A rehabilitation glove covers only the back of the hand; this piece closes it under the wrist. Measured from the cuff's edge toward the fingers, the glove's back is 67 mm wide inside at 20 mm and 71 mm at 45 mm, at the level of its lower rim. The wrist reaches 16 mm below that rim at the cuff's edge and 18 mm at 52 mm. One side is sewn to the back, on the little finger's side. The other must slide inside the back on the thumb's side, so that the cuff can be drawn tight. A hook tab 30 mm wide, centred 34 mm from the cuff's edge, wraps round from the thumb's side and has to grip anywhere on the outside. It lies on skin for 20 minutes a day; 20,000 a year.

It has to follow a wrist, feel soft and take hooks, so it is a 2 mm laminate of foam between two knits with loop pile outside. The whole outer face is then the fastener, and one tab fits thin and thick wrists.

A flat strip would crease across the wrist's double curve. The cloth is stretched over a warm pad of the wrist's shape, which sets a trough, and is then trimmed. The trough is 19 mm deep outside at 20 mm from the edge, and 20 mm at 45 mm.

At the rim it is 65.4 and 69.4 mm wide at those two places, 0.8 mm inside the back on each side. Both sides run 6 mm up inside the back: enough for a seam on one side, and on the other a lap that covers the gap. The gap closes on the way up, as the strap's sides lean out by 5° and the back curves in: at the top of the lap the strap as formed is about 0.7 mm too wide on each side at 20 mm, and 0.5 mm at 45 mm. So the lap does not slide free, but rubs: its soft edge has to bend in by 0.7 mm over 6 mm, or 7°, which this cloth does easily. It is 52 mm long, which leaves cloth on both sides of the 30 mm tab.

The part in build123d (millimetres):

```python
"""Wrist strap, drawn upside down: the back's lower rim is z = 0, and +Z points down, away from the back.

The cuff's edge is at x = -134, +X points toward the fingers, and +Y toward the little finger's side.
"""

import functools
import math
from build123d import *

CLOTH = 2
CUFF_X = -134
WRIST_STRAP_X = -82
BACK_ROWS = [(-141, -24, 39, 24.1, 2.4), (-114, -28, 43, 24.1, 2.6), (-89, -32, 43, 24.1, 3.0), (-64, -35, 41, 24.1, 3.6),
             (-39, -39, 41, 24.1, 4.6), (-14, -44, 42, 23.8, 6.2), (11, -49, 43, 23.6, 8.0)]
ARCH_FLARE, ARCH_LEG = 5, 14
WRIST_INSET, WRIST_LAP = 2.8, 6
WRIST_ROWS = [(x, y0 + WRIST_INSET, y1 - WRIST_INSET, depth, 2.8) for (x, y0, y1, *_), depth in zip(BACK_ROWS, (18, 19, 20, 20))]
DRAFT = 0.6
ON_FLOOR = (Align.CENTER, Align.CENTER, Align.MIN)


def lean(height, angle=DRAFT):
    return abs(height) * math.tan(math.radians(angle))


def both_sides(half):
    """An outline that is symmetric about x = 0, from its right half."""
    return [*half, *[(-x, y) for x, y in reversed(half) if x]]


def arch(x, y0, y1, height, fullness, inset):
    """A section across the hand: a full arch on z = 0, with legs that run on below it."""
    middle, half, flare, side = (y0 + y1) / 2, (y1 - y0) / 2, lean(1, ARCH_FLARE), []
    for angle in range(0, 90, 9):
        c, s = math.cos(math.radians(angle)), math.sin(math.radians(angle))
        reach = (c ** fullness + s ** fullness) ** (-1 / fullness)
        normal = Vector(c ** (fullness - 1) / half, s ** (fullness - 1) / height).normalized()
        z = height * reach * s - inset * normal.Y
        side.append(((half - flare * z) * reach * c - inset * normal.X, z))
    points = [(x, middle + y, z) for y, z in both_sides([*side, (0, height - inset)])]
    with BuildLine() as line:
        Spline(*points, tangents=((0, -flare, 1), (0, -flare, -1)))
        Polyline(points[-1], (x, points[-1][1] - ARCH_LEG * flare, -ARCH_LEG), (x, points[0][1] + ARCH_LEG * flare, -ARCH_LEG), points[0])
    return line.wire()


def mound(rows, inset=0):
    """The hand under the cloth, lofted through its rows."""
    return Solid.make_loft([arch(*row, inset) for row in rows])


def draped(rows, end, outer=0, inner=CLOTH, lap=0):
    """Cloth between two insets, from the cuff's edge on."""
    with BuildPart() as cloth:
        add(mound(rows, outer))
        add(mound(rows, inner), mode=Mode.SUBTRACT)
        with Locations(((CUFF_X + end) / 2, 0, -lap)):
            Box(end - CUFF_X, 200, 60, align=ON_FLOOR, mode=Mode.INTERSECT)
    return cloth.part


WRIST_ROWS_FLIPPED = [(x, -y1, -y0, depth, fullness) for x, y0, y1, depth, fullness in WRIST_ROWS]


@functools.cache
def make_wrist_strap():
    return draped(WRIST_ROWS_FLIPPED, WRIST_STRAP_X, lap=WRIST_LAP)


result = make_wrist_strap()
```
